A rivet nut tool holds each insert on a screwed mandrel and pulls it. This one serves M3. Distances run down from the lower face of the tool's socket, on which the mandrel seats.

- The socket is tapped M6 left-hand, 12 mm deep, the first 1.7 mm opened to 6.2 mm.
- A nosepiece surrounds the mandrel, with a 9 mm pocket down to 5 mm and a 3.2 mm bore from there to its face at 9.5 mm.
- Inserts are M3 × 0.5 and 9 mm long, and must be fully threaded on with their flange at the nosepiece's face.
- Pull is about 2 kN, over at most 5.9 mm.
- The user fits and removes it with a flat spanner, 7.2 mm jaw, 2 mm thick, with the nosepiece off. The tool's sleeve, which surrounds the socket and holds the nosepiece, ends at 0.5 mm.
- It wears and is sold as a spare. First need: 50,000 a year.

The M3 thread is the weak place: 2000 / 5.03 = 398 MPa, so the mandrel is 42CrMo4 hardened to about 42 HRC. That leaves reserve, though a full-strength squeeze could still break it, and the user has to set the stroke short.

The thread ends 20.5 mm below the seat, which is 11 mm past the nosepiece: the insert's 9 mm and 2 mm to spare. Above it a short cone widens to 4.3 mm below a 7 mm hexagon, so the section does not jump straight from 3 to 7 mm. The hexagon is 3.5 mm high for the 2 mm spanner, and its corners, 8.1 mm across, turn freely in the pocket.

The tail is M6 left-hand, 9 mm long. Its first 1 mm is left at rolling diameter, inside the socket's open mouth, so the hexagon seats squarely. At this volume I cold form the blank from 4.3 mm wire, roll both threads and blacken it.

The model, in OpenSCAD:

```openscad
// Mandrel M3. From its seat under the socket: the left-hand M6 tail above; the hexagon, a cone and the insert's thread below.

$fn = 96;

EDGE = 0.5;
SOCKET_Z = 0.5;
THREADS = [  // ISO coarse: diameter, pitch, reach past the nosepiece, wire
    [3, 0.5, 11, 4.3],
    [4, 0.7, 13, 4.3],
    [5, 0.8, 15, 5.2],
    [6, 1, 17, 5.2],
    [8, 1.25, 20, 6.9]
];
ALLOWANCE = 0.04;  // on the pitch diameter of a rolled thread, for ISO 965 6g
// M6 left-hand tail for the socket
TAIL_D = 6;
TAIL_L = 9;
RUN_OUT = 1;
// the hexagon stands below the sleeve, where the spanner reaches it
HEX_AF = 7;
HEX_H = 3.5;
NECK_L = 1.5;
ANVIL_H = 9;
MANDREL_L = SOCKET_Z + ANVIL_H;  // from the socket to the nosepiece's face

module hexagon(across, z, height) {
    translate([0, 0, z])
        cylinder(d = across / cos(30), h = height, $fn = 6);
}

function thread(d) = [for (t = THREADS) if (t[0] == d) t][0];

function pitch_of(d) = thread(d)[1];

// Of the blank on which a thread is rolled.
function rolling_d(d) = d - 0.65 * pitch_of(d) - ALLOWANCE;

d = 3;

pitch = pitch_of(d);
reach = thread(d)[2];
wire = thread(d)[3];
tail_r = rolling_d(TAIL_D) / 2;
blank_r = rolling_d(d) / 2;
neck = -HEX_H - NECK_L;
tip = -MANDREL_L - reach;

module mandrel() {
    rotate_extrude()
        polygon([
            [0, tip],
            [d / 2 - EDGE, tip],
            [d / 2, tip + EDGE],
            [d / 2, neck - pitch],
            [blank_r, neck - pitch],
            [blank_r, neck],
            [max(wire / 2, blank_r), -HEX_H],
            [tail_r, -HEX_H],
            [tail_r, RUN_OUT],
            [TAIL_D / 2, RUN_OUT],
            [TAIL_D / 2, TAIL_L - EDGE],
            [TAIL_D / 2 - EDGE, TAIL_L],
            [0, TAIL_L]
        ]);
    hexagon(HEX_AF, -HEX_H, HEX_H);
}

mandrel();
```
